- Covers two servomotors in the open top of a robot's forearm, against chips, splashes and knocks. The forearm rolls, so the cover is seen from all sides.
- Datum: the roll axis at the forearm's rear end; "up" is toward the cover.
- Seam: a flat rim, 56 mm up at the rear, rising forward at 8.5 degrees. Each side's metal lies 61 to 70 mm from the centre plane; the rear's reaches 18 mm forward.
- Front: meets a frame 326 mm ahead. The frame is 140 mm wide, 127 mm high at the ridge and 110 mm at its shoulders.
- Motors: 58 mm square, from 182 mm forward, centres about 76 mm up and 30 mm to each side. Their plugs reach 106 mm up.
- Must come off with hand tools for access to the plugs.
- No load but handling. Coolant mist; gear rooms, motors and plugs are sealed themselves.
- 300 a year.

At 300 a year over several years a mould pays, provided it needs no slides. So everything is drawn square to the slanting seam.

The shell is PC-ABS, 3 mm thick, light on an arm where mass counts, and tough against knocks. Its section grows into the frame's outline and stops 0.5 mm short of it, so tolerances don't make the two clash. Over the plugs about 15 mm stays free. The rear is a sloping nose.

Eight M4 screws go into the rim. Each sits in a notch that is open upward and outward, so the mould forms it in the direction of draw and a driver reaches it straight. Under the head 3 mm of material remains; behind each notch the wall bulges inward and is 2 mm thick. The two rear notches lean toward the nose's upright rear face, so their screws stand 10 mm along the seam from the forearm's rear end. At 9 mm the wall between notch and rear face would thin to 1.2 mm at the top, too weak for a corner that gets knocked; at 10 mm it keeps 2.2 mm. The forearm's designer is asked to move the two rear threads in the rim 1 mm forward along the seam, from 9 to 10 mm, to suit.

The gate is on a small post inside the nose, where its mark is hidden and can't hold the cover off its seam. Painted to match the arm.

The model, in build123d:

```python
"""Forearm cover. The origin lies on the roll axis, 300 behind the forearm's rear end; x points forward, and up is -y."""

from math import cos, radians, sin, tan
from typing import NamedTuple
from build123d import *

DRAFT, MOULD_DRAFT = 2, 1
COVER_WALL, COVER_FILLET = 3, 1.5
LEAD_IN, SEAL_LEAD = 0.5, 24  # chamfer of a fit; angle of the cone that leads a lip seal on (DIN 3760)
PITCH = {3: 0.5, 4: 0.7, 5: 0.8, 6: 1, 8: 1.25, 10: 1.5, 12: 1.75, 16: 2, 20: 1.5, 30: 1.5}  # fine from M20 on
TAP_DRILL = {3: 2.5, 4: 3.3, 5: 4.2, 6: 5, 8: 6.8, 10: 8.5, 12: 10.2, 16: 14, 20: 18.5, 30: 28.5}
CLEARANCE = {3: 3.4, 4: 4.5, 5: 5.5, 6: 6.6, 8: 9, 10: 11, 12: 13.5, 16: 18}  # ISO 273
COUNTERBORE = {3: 6.5, 4: 8, 5: 10, 6: 11, 8: 15, 10: 18, 12: 20, 16: 32}
X, Y, Z = Vector(1, 0, 0), Vector(0, 1, 0), Vector(0, 0, 1)


def facing(way, at=(0, 0, 0)):
    """The plane through a point that looks along way. Its x stays as near to the piece's x as it can."""
    along = Y if abs(way.X) > 0.99 else X - way * way.X
    return Plane(at, x_dir=along, z_dir=way)


def stand(way, at):
    """Places a piece with its origin at a point and its z along way."""
    return Location(facing(way, at))


def outline(corners, plane=Plane.XY):
    """A polygon; a corner (u, v, r) is rounded."""
    with BuildSketch(plane) as sketch:
        Polygon(*[c[:2] for c in corners], align=None)
        for u, v, *radius in corners:
            if any(radius):
                fillet(sketch.vertices().sort_by_distance((u, v))[0], radius[0])
    return sketch.sketch


def disc(diameter, plane=Plane.XY):
    with BuildSketch(plane) as sketch:
        Circle(diameter / 2)
    return sketch.sketch


def oval(length, width, plane=Plane.XY, angle=0):
    with BuildSketch(plane) as sketch:
        SlotOverall(length, width, rotation=angle)
    return sketch.sketch


def mirrored(half):
    """Closes the corners of half an outline about its v axis."""
    return [*half, *[(-u, *rest) for u, *rest in reversed(half) if u]]


def drafted(sketch, above, below=0, draft=DRAFT, edge=0):
    """A cast block that tapers both ways from its sketch, with its far edges rounded."""
    plane = Plane(sketch.faces()[0])
    with BuildPart() as block:
        for height in filter(None, (above, -below)):
            half = Solid.extrude(sketch.faces()[0], plane.z_dir * height)
            half = half.draft([f for f in half.faces() if abs(f.normal_at().dot(plane.z_dir)) < 0.5], plane, draft if height > 0 else -draft)
            add(half.fillet(edge, half.faces().sort_by(Axis(plane.origin, plane.z_dir * height))[-1].edges()) if edge else half)
    return block.part


def blend(builder, radius):
    """Fillets the seam between the last feature and the rest of a casting or moulding."""
    fillet(builder.edges(Select.NEW), radius)


class Turned(NamedTuple):
    """A piece of revolution about z. Outside and inside are steps (diameter, up to z), from z = start."""

    start: float
    outside: list
    inside: list = ()
    edge: float = LEAD_IN
    cones: tuple = ()  # z and depth of each lead-in for a lip seal
    bells: tuple = ()  # z and radius of each rounded mouth of the bore

    def side(self, steps, outward):
        """The (radius, z) line of one side, with a chamfer on each corner that stands out."""
        line, z0 = [], self.start
        for k, (d, z1) in enumerate(steps):
            rises = [outward * (d - steps[n][0]) / 2 if 0 <= n < len(steps) else d for n in (k - 1, k + 1)]
            cones, bells = (dict(self.cones), {}) if outward > 0 else ({}, dict(self.bells))
            c0, c1 = [min(self.edge, rise / 2) if rise > 0 and d and z not in bells else 0 for rise, z in zip(rises, (z0, z1))]
            (c0, l0), (c1, l1) = [(cones[z], cones[z] / tan(radians(SEAL_LEAD))) if c and z in cones else (c, c) for c, z in ((c0, z0), (c1, z1))]
            line += [(d / 2 - outward * c0, z0)] * bool(c0) + [(d / 2, z0 + l0), (d / 2, z1 - l1)] + [(d / 2 - outward * c1, z1)] * bool(c1)
            z0 = z1
        return line

    def section(self):
        inside, bells = self.inside or [(0, self.outside[-1][1])], dict(self.bells)
        bore = [(r, z, bells[z]) if z in bells else (r, z) for r, z in self.side(inside, -1)]
        return outline(self.side(self.outside, 1) + bore[::-1], Plane.XZ)


class Holes(NamedTuple):
    """Like holes. Way points out of the metal; the points are their mouths, where a screw's head bears."""

    way: Vector
    points: list
    d: float
    depth: float
    kind: str = "drill"  # drill, flat, ream, tap, or screw: the clearance hole for that thread
    through: bool = True
    sunk: float = 0  # height of the counterbore over the mouth
    sunk_d: float = 0  # its diameter, where the usual one has no room

    def seats(self, lift=0):
        return [stand(self.way, Vector(p) + self.way * lift) for p in self.points]

    def room(self):
        steps = [(CLEARANCE[self.d] if self.kind == "screw" else self.d, 0)]
        bottom = -self.depth
        if self.kind == "tap" and not self.through:
            steps = [(TAP_DRILL[self.d], bottom), *steps]
            bottom -= 2 * PITCH[self.d]
        if self.sunk:
            steps.append((self.sunk_d or COUNTERBORE[self.d], self.sunk))
        with BuildPart() as room:
            revolve(Turned(bottom, steps, edge=0).section(), Axis.Z)
        return room.part


def bolted(way, points, d, grip, sunk=0):
    return Holes(way, points, d, grip, "screw", True, sunk)


def machine(*features):
    """Cuts holes, bores and pockets into the part that is being built."""
    rooms = [(feature.room(), feature.seats()) for feature in features]
    if rooms:
        add([seat * room for room, seats in rooms for seat in seats], mode=Mode.SUBTRACT)


FOREARM_BACK = 300
FRAME_X = 626
FOREARM_HALF = 70
FOREARM_RIDGE = 127
FOREARM_EAVES = 110
SEAM_ANGLE = 8.5
SEAM_WAY = Vector(-sin(radians(SEAM_ANGLE)), -cos(radians(SEAM_ANGLE)), 0)
SEAM = facing(SEAM_WAY, (FOREARM_BACK, -56, 0))
COVER_CREST = 20


def across(x):
    """The plane across the forearm: u along z, v up, toward the cover."""
    return Plane((x, 0, 0), x_dir=Z, z_dir=X)


def cover_hump(wall):
    """The forearm cover's outside, or the room under it."""
    back, top = FOREARM_BACK + 2 + wall, -FOREARM_RIDGE - 1 + wall
    nose = [(back, -30), (back, -66 + wall, wall), (324 + 0.7 * wall, -80 + 0.7 * wall, 30 + wall),
            (344 + 0.6 * wall, top, 24 - wall), (700, top), (700, -30)]
    with BuildPart() as hump:
        loft([outline(mirrored([(FOREARM_HALF + 0.8 - wall, 40), (FOREARM_HALF - 0.2 - wall, eaves - 0.5 * wall, 14 - wall),
                                (42 - 0.3 * wall, ridge - fall - wall, 30 - wall), (COVER_CREST, ridge - wall)]), across(x))
              for x, eaves, fall, ridge in ((FOREARM_BACK, 76, 5, 124), (FRAME_X + 4, FOREARM_EAVES, 0.5, FOREARM_RIDGE))], ruled=True)
        extrude(outline(nose), 90, both=True, mode=Mode.INTERSECT)
        if wall:
            blend(hump, COVER_FILLET)
    return hump.part


COVER_GAP = 0.5
# The rear notches lean toward the nose's rear face; with their screws at 10, the wall between keeps 2.2 at the top
COVER_SCREWS = bolted(SEAM_WAY, [SEAM.from_local_coords((x, side * 65.5, 3)) for x in (10, 115, 228, 318) for side in (-1, 1)], 4, 3)
COVER_GATE = SEAM.from_local_coords((24, 0))  # on a post inside the nose, so that its vestige hangs free over the motor bay


def cover_notches(wall):
    """The notches over the cover's screws or, with a wall, the bulges behind them."""
    seats = [facing(SEAM_WAY, at + Z * (6 if at.Z > 0 else -6)).offset(-2 * wall) for at in COVER_SCREWS.points]
    return [drafted(oval(20.5 + 2 * wall, 8.5 + 2 * wall, seat, 90), 76, draft=-MOULD_DRAFT) for seat in seats]


with BuildPart() as cover:
    add(cover_hump(0))
    with BuildPart(mode=Mode.SUBTRACT) as room:
        add(cover_hump(COVER_WALL))
        add(drafted(disc(3.5, facing(SEAM_WAY, COVER_GATE)), 40, draft=-MOULD_DRAFT), mode=Mode.SUBTRACT)
        blend(room, 1)
        add(cover_notches(2), mode=Mode.SUBTRACT)
    split(bisect_by=SEAM, keep=Keep.TOP)
    split(bisect_by=Plane.YZ.offset(FRAME_X - COVER_GAP), keep=Keep.BOTTOM)
    add(cover_notches(0), mode=Mode.SUBTRACT)
    machine(COVER_SCREWS)

result = cover.part
```
